One finger unlocks a folding scooter by drawing a lock pin up its neck. Design the piece between finger and pin. Heights run up the neck from the hinge's pivot.

- Neck: steel tube, 35 mm deep and 30 mm wide. Its rear wall has two slots 4 mm wide, 8 mm either side of the middle, from 53.5 to 82 mm up.
- Lock pin: 6 mm, across the neck on its centre line, 64 mm up. It lifts 9 mm, and may settle 1.5 mm lower with wear.
- A spring of 11.5 mm diameter hooks on the middle of the pin, inside the neck.
- Two hinge plates flank the neck, 32 mm apart inside.
- Folded, the neck leans at 50 degrees over the deck, which is 15 mm below the pivot. Leave at least 25 mm there for a hand.
- Finger pull up to 50 N, outdoors, cold or wet.
- 40,000 a year.

The finger's pull has to reach a pin inside a closed tube, through two narrow slots. A fork does this: two cheeks, 3 mm thick, pass through the 4 mm slots and hold the pin in 6.2 mm holes. Nearly 13 mm stays free between them for the spring.

Outside, a pad slides along the neck's rear wall with 0.4 mm of play, and a hook 22 mm wide curves out from it. The finger has about 20 mm between pad and lip. The width leaves 5 mm to each hinge plate. When the scooter is folded, the hook's lip is still about 32 mm above the deck.

Fork, pad and hook make one injection moulding in nylon with 30% glass, stiff enough for thin cheeks and free of rust. A 4 mm web along the middle stiffens the hook without a thick section. The sides of pad and hook lean 0.6 degrees to leave the mould.

The model, in CadQuery:

```python
"""Trigger."""

from math import radians, tan
import cadquery as cq

NECK_H = 35
LOCK_R = 64
CHEEK_Y = 8
CHEEK_T = 3
CHEEK_R = 7
CHEEK_HOLE = 6.2
TRIGGER_W, TRIGGER_WEB, TRIGGER_FOOT = 22, 4, NECK_H / 2 + 0.4
TRIGGER_HOOK = [(TRIGGER_FOOT, 45), (21.6, 45, 1), (21.6, 79.5, 1.5), (34, 83.5, 1.5), (43.5, 72, 1.5), (41.5, 61.5, 1),
                (45.5, 60, 1), (48, 73, 2), (35.5, 88, 1), (TRIGGER_FOOT, 83)]
TRIGGER_RIB = [(TRIGGER_FOOT, 84), (20, 80), (20, 66), (26, 77, 8), (37, 78, 8), (45, 70), (46, 73), (35, 87.5), (24, 101, 2), (TRIGGER_FOOT, 99, 1)]


def outline(corners):
    """A sketch from corners (u, v) or (u, v, radius)."""
    points = [c[:2] for c in corners]
    sketch = cq.Sketch().polygon([*points, points[0]])
    for u, v, *radius in corners:
        if radius:
            sketch = sketch.reset().vertices(cq.selectors.NearestToPointSelector((u, v, 0))).fillet(radius[0])
    return sketch.reset()


def trigger_gap(length):
    """Between the cheeks, where the spring hooks on the lock pin."""
    half = CHEEK_Y - CHEEK_T / 2
    corners = [(TRIGGER_FOOT + 0.5, half - 0.1), (TRIGGER_FOOT - length, half - 0.1 + length * tan(radians(0.6)))]
    return (
        cq.Workplane("XY", origin=(0, 0, LOCK_R))
        .polyline([*corners, *[(x, -y) for x, y in corners[::-1]]])
        .close()
        .extrude(CHEEK_R + 2, both=True)
    )


cheek = [(TRIGGER_FOOT + 1, LOCK_R - CHEEK_R), (TRIGGER_FOOT + 1, LOCK_R + CHEEK_R), (-CHEEK_R, LOCK_R + CHEEK_R, CHEEK_R - 1), (-CHEEK_R, LOCK_R - CHEEK_R, CHEEK_R - 1)]

hook = cq.Workplane("XZ").placeSketch(outline(TRIGGER_HOOK)).extrude(TRIGGER_W / 2, taper=0.6)
rib = cq.Workplane("XZ").placeSketch(outline(TRIGGER_RIB)).extrude(TRIGGER_WEB / 2)
cheeks = cq.Workplane("XZ").placeSketch(outline(cheek)).extrude(CHEEK_Y + CHEEK_T / 2)
pin_hole = cq.Workplane("XZ").center(0, LOCK_R).circle(CHEEK_HOLE / 2).extrude(100, both=True)

result = (
    hook.union(rib)
    .union(cheeks)
    .mirror("XZ", union=True)
    .cut(trigger_gap(30))
    .cut(pin_hole)
)
```
